When a drone is catapulted, hooks pull down on a 25 mm plywood ring frame in its pod with 5 kN, through two spools 42 mm either side of the middle. Their 16.2 mm holes run down through the ring's floor, which alone is too weak in bending to carry this to the 2 mm plastic skin at the sides. A reinforcement is wanted on the ring's front face, at y 832.5 aft of the nose datum; a like one goes on the rear face. The next frame ahead ends at y 779.

Heights z are from the aircraft's datum. Inside the skin the hull is about 250 mm wide at z 520 and closes to a rounded keel at z 332. A fuel tank, 204 mm wide with its underside at z 374, slides through with 2 mm of play. A keel tongue, 48 mm wide and 12 mm high, passes from z 352 to 364. Three aircraft are built a year.

The tank leaves no room for a deeper floor, so thickness counts and height only where the load enters. Each spool's 2.5 kN, 78 mm from the skin at the side, bends the floor with up to 195 N m. The holes leave 8.8 mm of the ring's 25, and the seats of the spools' nuts about 35 mm of its depth: alone it would bear about 110 MPa there, and plywood breaks at 40 to 60. With 18 mm more on each face, about 39 mm deep there, it is about 18 MPa. Glue isn't the limit: the ring's own edge, some 550 mm long up to z 520, would pass the 5 kN at 0.4 MPa. I make it of 18 mm plywood, routed, with its edge following the skin less a 0.15 mm glue line. Ring and both reinforcements then offer 61 mm of edge. By thickness this piece passes 18/61 of the 5 kN into the skin, about 1.5 kN. At the holes, where the ring is weakest, it bears more: some 40 % of the bending, about 80 N m.

It is a U, cut off at z 520. The load comes in at the floor and passes into the skin up the sides, so a closed top would add mass above the load. The tank's window leaves legs 21 mm wide at the top and about 14 at their narrowest, near z 420, and a floor about 40 mm deep at the middle.

A slot 12.3 mm high lets the keel tongue through. Its round ends lie outside the tongue's 48 mm, so the tongue needs no rounding and the piece slides on from the front.

The part in build123d (millimetres):

```python
"""Front doubler. Its own x and y are the aircraft's x and z; its z runs ahead from the rear face, at y 832.5."""

import math
from bisect import bisect
from functools import cache
from itertools import accumulate
from build123d import *

BOND = 0.15  # glue line
ROUTER_R = 3.2  # inside corners of routed plywood
DRAFT = 2  # of the formed shells, at their rims
HULL_WALL = 2
HULL = (
    (10, 451, 10, 463, 6, 0.5, 2, 2),
    (14, 443, 14, 474, 16, 0.46, 2, 2),
    (26, 433, 26, 495, 30, 0.41, 2.05, 2),
    (52, 421, 52, 526, 47, 0.38, 2.1, 2.05),
    (102, 406, 102, 570, 67, 0.37, 2.25, 2.1),
    (182, 389, 182, 622, 87, 0.38, 2.45, 2.2),
    (300, 371, 300, 682, 106, 0.39, 2.7, 2.35),
    (450, 354, 450, 739, 119, 0.41, 2.9, 2.55),
    (610, 341, 610, 784, 125, 0.425, 3.1, 2.8),
    (720, 334, 720, 807, 127, 0.433, 3.2, 2.95),
    (790, 331, 790, 819, 127, 0.435, 3.2, 3.1),
    (860, 329, 895, 832, 127, 0.433, 3.2, 3.35),
    (930, 328, 1040, 840, 127, 0.42, 3.2, 3.6),
    (985, 328, 1195, 836, 126, 0.39, 3.1, 3.4),
    (1030, 328, 1290, 795, 125, 0.35, 3, 2.6),
    (1065, 328, 1290, 718, 123, 0.34, 2.9, 2.2),
    (1105, 328, 1275, 632, 120, 0.36, 2.8, 2.05),
    (1160, 328, 1285, 558, 113, 0.41, 2.6, 2),
    (1250, 329, 1345, 514, 103, 0.46, 2.4, 2),
    (1420, 333, 1470, 497, 91, 0.5, 2.2, 2),
    (1700, 341, 1700, 491, 79, 0.5, 2.1, 2),
    (2070, 352, 2070, 484, 66, 0.5, 2, 2),
    (2430, 361, 2430, 476, 55, 0.5, 2, 2),
    (2680, 367, 2680, 470, 48, 0.5, 2, 2),
    (2800, 372, 2800, 467, 43, 0.5, 2, 2),
    (2875, 382, 2875, 462, 36, 0.5, 2, 2),
    (2920, 397, 2920, 452, 25, 0.5, 2, 2),
    (2940, 411, 2940, 439, 13, 0.5, 2, 2),
    (2945, 419, 2945, 431, 6, 0.5, 2, 2),
)
POD_ROWS = (9, 28)
SPOOLS = [(side * x, y) for x, y in ((42, 845), (22, 1198)) for side in (1, -1)]
LAUNCH_T = 25
DOUBLER_T = 18
DOUBLER_TOP = 520
LAUNCH_FRAME = (SPOOLS[0][1] + LAUNCH_T / 2, LAUNCH_T)  # with its doublers it leads the front spools' 5 kN into the skin
FRONT_DOUBLER = (LAUNCH_FRAME[0] - LAUNCH_T, DOUBLER_T)
TANK_PLAY, LOOM_WAY = 2, (134, 748)  # the frames hold the tank all round, but for a way on top for loom and hoses
KEEL_Z = 352
KEEL_TONGUE = (48, 12)  # ring and reinforcements are threaded on it, so that their floors keep their whole depth
TANK = (592, 356, 102)
TANK_AT = (866, 552)
TANK_R = (62, 55)
TANK_DRAFT = 3


def eased(rows, first, last, between=4):
    """Rows on curves that pass through the given ones and never overshoot them."""
    steps = [math.hypot((b[0] - a[0] + b[2] - a[2]) / 2, max(abs(b[k] - a[k]) for k in (1, 3, 4))) for a, b in zip(rows, rows[1:])]
    rates = [[(v - u) / h for u, v in zip(a, b)] for a, b, h in zip(rows, rows[1:], steps)]
    slopes = [rates[0], *([2 * p * q / (p + q) if p * q > 0 else 0 for p, q in zip(a, b)] for a, b in zip(rates, rates[1:])), rates[-1]]
    out = []
    for k in range(first, last):
        for t in (i / between for i in range(between)):
            out.append([(1 + 2 * t) * (1 - t) ** 2 * a + t * (1 - t) ** 2 * steps[k] * p + t * t * (3 - 2 * t) * b + t * t * (t - 1) * steps[k] * q
                        for a, b, p, q in zip(rows[k], rows[k + 1], slopes[k], slopes[k + 1])])
    return [*out, list(rows[last])]


def arch(row, count=24):
    """Points at even steps round half a section, from keel to crest; both ends lie 1 past the middle plane."""
    y0, z0, y1, z1, half, widest, below, above = row
    length, fine = math.hypot(y1 - y0, z1 - z0), []
    for k in range(-150, 151):
        c, s, n = math.cos(k * math.pi / 300), math.sin(k * math.pi / 300), above if k > 0 else below
        r = (abs(c) ** n + abs(s) ** n) ** (-1 / n)
        fine.append(((half + 1) * r * c - 1, widest + r * s * ((1 - widest if k > 0 else widest) - math.tan(math.radians(DRAFT)) * half * r * c / length)))
    run = [0, *accumulate(math.hypot(b[0] - a[0], (b[1] - a[1]) * length) for a, b in zip(fine, fine[1:]))]
    points = []
    for s in (run[-1] * k / count for k in range(count + 1)):
        i = min(bisect(run, s), len(run) - 1)
        x, t = (a + (b - a) * (s - run[i - 1]) / (run[i] - run[i - 1]) for a, b in zip(fine[i - 1], fine[i]))
        points.append(Vector(x, y0 + (y1 - y0) * t, z0 + (z1 - z0) * t))
    return points


def straights(*corners):
    return [Edge.make_line(a, b) for a, b in zip(corners, corners[1:])]


def rate(points, k):
    """The direction of a row of points at its k-th."""
    if k in (0, len(points) - 1):
        a, b, c = points[:3] if k == 0 else points[:-4:-1]
        return (b * 4 - a * 3 - c) * (0.5 if k == 0 else -0.5)
    return (points[k + 1] - points[k - 1]) * 0.5


@cache
def lines(rows, first, last):
    """The lofting lines of a body: each section's points with their outward normals."""
    grid = [arch(row) for row in eased(rows, first, last)]
    stringers = list(zip(*grid))
    return [[(p, rate(stringers[j], i).cross(rate(ring, j)).normalized()) for j, p in enumerate(ring)] for i, ring in enumerate(grid)]


@cache
def half_body(rows, span, inset=0.0, skirt=7):
    """The solid on the +x side of the middle plane, inset from the outer skin, with a skirt past that plane."""
    rings, wires = lines(rows, *span), []
    for i, ring in enumerate(rings):
        points = [p - n * inset for p, n in ring]
        if i in (0, len(rings) - 1):
            points = [Vector(p.X, points[len(points) // 2].Y, p.Z) for p in points]
        step = sum((b - a).length for a, b in zip(points, points[1:])) / (len(points) - 1)
        lean = (ring[-1][0] - ring[0][0]).normalized() * math.tan(math.radians(DRAFT))
        curve = Edge.make_spline(points, [(lean + Vector(1, 0, 0)) * step, (lean - Vector(1, 0, 0)) * step], parameters=list(range(len(points))), scale=False)
        hem = [points[-1], *(Vector(-skirt, p.Y, p.Z) + lean * way * skirt for p, way in ((points[-1], 1), (points[0], -1))), points[0]]
        wires.append(Wire([curve, *straights(*hem)]))
    return Solid.make_loft(wires)


def skin_of(solid):
    """The sculpted face of a half body."""
    return max(solid.faces(), key=lambda face: face.position_at(0.5, 0.5).X)


def girth(face, y, count=48):
    """Points (x, z) round a skin's face where the station y cuts it."""
    cut = Wire(face.intersect(Plane.XZ.offset(-y)).edges())
    return [(p.X, p.Z) for p in (cut.position_at(k / count) for k in range(count + 1))]


@cache
def hull_girth(y, span=POD_ROWS, shave=0.0):
    """The closed outline that a frame has at y."""
    side = sorted((points := girth(skin_of(half_body(HULL, span, HULL_WALL + BOND)), y), points[::-1]), key=lambda run: run[0][1])[0]
    side = [(0, side[0][1] + 0.05), *[(x - shave, z) for x, z in side[1:-1]], (0, side[-1][1] - 0.05)]
    return Wire([Edge.make_spline([Vector(way * x, z) for x, z in side[::way]], parameters=list(range(len(side)))) for way in (1, -1)])


def bevelled(outline, y, thickness):
    """A frame's blank, whose edge follows the skin from its rear face to its front face."""
    return Solid.make_loft([outline(y), Pos(0, 0, thickness) * outline(y - thickness)], True)


def opening(width, bottom, top, radius, x=0):
    with BuildSketch() as window:
        with Locations((x, (bottom + top) / 2)):
            RectangleRounded(width, top - bottom, radius)
    return window.sketch


def mortise(place, thickness, tenon, angle=90):
    """Its round ends lie clear of the tenon."""
    with BuildSketch() as slot:
        with Locations(place):
            RectangleRounded(tenon + 2 * ROUTER_R + 0.3, thickness + 2 * BOND, min(ROUTER_R, thickness / 2 + 0.1), rotation=angle)
    return slot.sketch


def tank_window():
    return [Pos(0, TANK_AT[1]) * tank_section(-TANK_PLAY), opening(LOOM_WAY[0], TANK_AT[1], LOOM_WAY[1], 8)]


def front_windows():
    """For the tank and for the keel board's tongue."""
    return [*tank_window(), mortise((0, KEEL_Z + KEEL_TONGUE[1] / 2), *KEEL_TONGUE[::-1], 0)]


def frame(place, windows, keep=None, outline=hull_girth, more=None):
    blank = bevelled(outline, *place)
    with BuildPart() as plate:
        add(blank)
        if keep:
            extrude(keep, place[1], dir=(0, 0, 1), mode=Mode.INTERSECT)
        if more:
            extrude(more, place[1], dir=(0, 0, 1))
        for window in windows:
            extrude(window, place[1], dir=(0, 0, 1), mode=Mode.SUBTRACT)
    return plate.part


def tank_corners(inset):
    """The tank's section before its corners are rounded, from the top round the port side."""
    top, half = TANK[1] / 2 - inset, TANK[2] - inset
    edge = top - half * math.tan(math.radians(TANK_DRAFT))
    return [(0, top), (half, edge), (half, -edge), (0, -top), (-half, -edge), (-half, edge)]


def tank_section(inset):
    with BuildSketch() as section:
        Polygon(*tank_corners(inset)[::-1], align=None)
        fillet(section.vertices().filter_by(lambda v: abs(v.X) > 1), TANK_R[1] - inset)
    return section.sketch


place = FRONT_DOUBLER

result = frame(place, front_windows(), opening(400, 300, DOUBLER_TOP, 1))
```
